Design the outer shell over the drive just above the right knee of a leg exoskeleton. Distances run up the thigh from the knee axis, and outward from the seam with the inner half. The drive's pulleys reach 59 mm outward at the axis.

The shell slides inside a hip cover whose opening is 111 mm wide and 64 mm high. That cover's rim lies 285 mm below the hip, and the thigh adjusts from 370 to 490 mm between hip and knee; therapists want to read the length off. M3 screws come through the inner half at 52 and 104, about 48 mm either side of centre. A socket tab, 26 mm wide and 36 mm high, stands at the rear edge at 84. A trim disc, 54 mm across and 1.5 mm thick with a small tab, 26 mm wide and standing 11 mm out from its edge, is glued flush over the knee. It gets wiped with disinfectant. Production is 60 a year.

Height is the tight dimension: 59 mm of pulley below, 64 mm of opening above. I set the outside at 63 mm with a 2.5 mm wall, which leaves 1 mm to slide and 1.5 mm over the drive.

The trim disc needs a recess 1.5 mm deep, which would thin the wall to 1 mm, so a pad inside brings its floor back to 1.8 mm. That still clears the pulley by 0.7 mm.

The tab points up the thigh, where the flat is 62 mm wide and the pad needs 32 mm. Pointing down, it would lie over the shell's rounded end, where the flat top stops 31 mm from the axis, but the tab runs to 38 mm. Its end would stand 1.1 to 1.6 mm proud, and the pad would break out through the skin around it as a ledge up to 2 mm high, which catches dirt. The disc is alike on both sides of its tab, so it only has to be glued in with the tab upward.

The shell is 108 mm wide at the knee and 106 mm at the top, and rises 210 mm, so at a 490 mm thigh it still reaches 5 mm into the hip cover. Thirteen grooves along the front edge, 10 mm apart, pass the hip cover's rim and read from 370 to 490 mm. Without figures a therapist would have to count up to thirteen of them, so 370, 400, 430, 460 and 490 are engraved just outward of the row, 6 mm high and 0.6 mm deep, each on the knee side of its groove so that the rim leaves it in view. From the last figure in view there are at most two grooves to count.

Four webbed posts hold M3 inserts, and a notch at the rear clears the socket tab. Sintered PA12 forms all this without a mould; it is then smoothed and painted.

The model, in CadQuery:

```python
"""Right knee cover."""

import math
import cadquery as cq

THIGH_RANGE = (370, 490)
HIP_COVER_END = 285
ROWS = [(0, 54, 63), (70, 54, 63), (140, 53.5, 63), (210, 53, 62)]  # x, half width, top
LOW = -19
POSTS = (52, 104)
SOCKET_X = 84
WALL, SHOULDER_R, EDGE_R, POST_D, POST_INSET = 2.5, 23, 7, 9, 5.5
TAB_W = 26
TAB_H = 36
KNEE_CAP_D, KNEE_CAP_T = 54, 1.5
FIGURES = {  # the corners of each figure's strokes, on a grid 1 wide and 2 high
    "0": [(0, 0), (1, 0), (1, 2), (0, 2), (0, 0)],
    "3": [(0, 2), (1, 2), (1, 1), (0, 1), (1, 1), (1, 0), (0, 0)],
    "4": [(0, 2), (0, 1), (1, 1), (1, 2), (1, 0)],
    "6": [(1, 2), (0, 2), (0, 0), (1, 0), (1, 1), (0, 1)],
    "7": [(0, 2), (1, 2), (1, 0)],
    "9": [(0, 0), (1, 0), (1, 2), (0, 2), (0, 1), (1, 1)],
}


def half_width(x):
    (x0, w0, _), (x1, w1, _) = next(pair for pair in zip(ROWS, ROWS[1:]) if x <= pair[1][0])
    return w0 + (w1 - w0) * (x - x0) / (x1 - x0)


def cover_section(half, high, inset):
    return (
        cq.Sketch()
        .push([(0, (LOW + high) / 2)])
        .rect(2 * (half - inset), high - LOW - 2 * inset)
        .reset()
        .vertices(">Y")
        .fillet(SHOULDER_R - inset)
        .reset()
        .vertices("<Y")
        .fillet(EDGE_R - inset)
        .reset()
    )


def cover_body(inset=0):
    """The skin of the cover, or the room that lies inset inside it."""
    sections = [cover_section(half, high, inset).moved(cq.Location((0, 0, x))) for x, half, high in ROWS]
    sleeve = cq.Workplane("YZ").placeSketch(*sections).loft()
    half_section = cover_section(ROWS[0][1], ROWS[0][2], inset).push([(100, 0)]).rect(200, 200, mode="i").reset()
    dome = cq.Workplane("YZ").placeSketch(half_section).revolve(180, (0, 0, 0), (0, 1, 0))
    return sleeve.union(dome)


def knee_cap(play, low, high):
    tab = (
        cq.Workplane("XY", origin=(KNEE_CAP_D / 2, 0, low))  # the tab points up the thigh, where the cover's top is flat
        .rect(22 + 2 * play, 26 + 2 * play)
        .extrude(high - low)
        .edges("|Z")
        .fillet(3)
    )
    return cq.Workplane("XY", origin=(0, 0, low)).circle(KNEE_CAP_D / 2 + play).extrude(high - low).union(tab)


def number(text):
    """Figures 6 high and 4 wide, in straight strokes of 0.8."""
    sketch = cq.Sketch()
    for k, figure in enumerate(text):
        for (u0, v0), (u1, v1) in zip(FIGURES[figure], FIGURES[figure][1:]):
            sketch = (
                sketch.push([(5 * k + 1.6 * (u0 + u1), 1.3 * (v0 + v1))])
                .rect(3.2 * abs(u1 - u0) + 0.8, 2.6 * abs(v1 - v0) + 0.8)
                .reset()
            )
    return sketch.clean()


# Upper half of the shell
part = cover_body().cut(cover_body(WALL))
part = part.cut(cq.Workplane("XY").box(600, 300, 100, centered=(True, True, False)).translate((0, 0, -100)))

# Screw posts, joined to the wall by webs
posts = [(x, side * (half_width(x) - POST_INSET)) for x in POSTS for side in (-1, 1)]
web = POST_INSET - WALL / 2
part = part.union(cq.Workplane("XY").pushPoints(posts).circle(POST_D / 2).extrude(14))
part = part.union(
    cq.Workplane("XY")
    .pushPoints([(x, y + math.copysign(web / 2, y)) for x, y in posts])
    .rect(POST_D, web)
    .extrude(14)
)
part = part.cut(cq.Workplane("XY").pushPoints(posts).circle(2).extrude(8))

# Socket opening at the rear
part = part.cut(
    cq.Workplane("XY", origin=(SOCKET_X, half_width(SOCKET_X), 0)).rect(TAB_W + 0.6, 12).extrude(TAB_H + 0.3)
)

# The hip cover's rim reads the link's length off these, every 10 mm
places = [length - HIP_COVER_END for length in range(THIGH_RANGE[0], THIGH_RANGE[1] + 1, 10)]
part = part.cut(
    cq.Workplane("XY", origin=(0, 0, 10)).pushPoints([(x, -half_width(x)) for x in places]).rect(1, 1.2).extrude(12)
)

# Seat of the knee cap
top = ROWS[0][2]
part = part.union(knee_cap(3, top - KNEE_CAP_T - 1.8, top - KNEE_CAP_T))
part = part.cut(knee_cap(1, top - KNEE_CAP_T, top + 1))

# Every third groove has its length beside it, on the knee side, where the hip cover's rim leaves it in view
for length in range(THIGH_RANGE[0], THIGH_RANGE[1] + 1, 30):
    x = length - HIP_COVER_END - 6
    plane = cq.Plane(origin=(x, -half_width(x), 37), xDir=(0, 0, -1), normal=(0, -1, 0))
    part = part.cut(cq.Workplane(plane).placeSketch(number(str(length))).extrude(0.6, both=True))

result = part
```
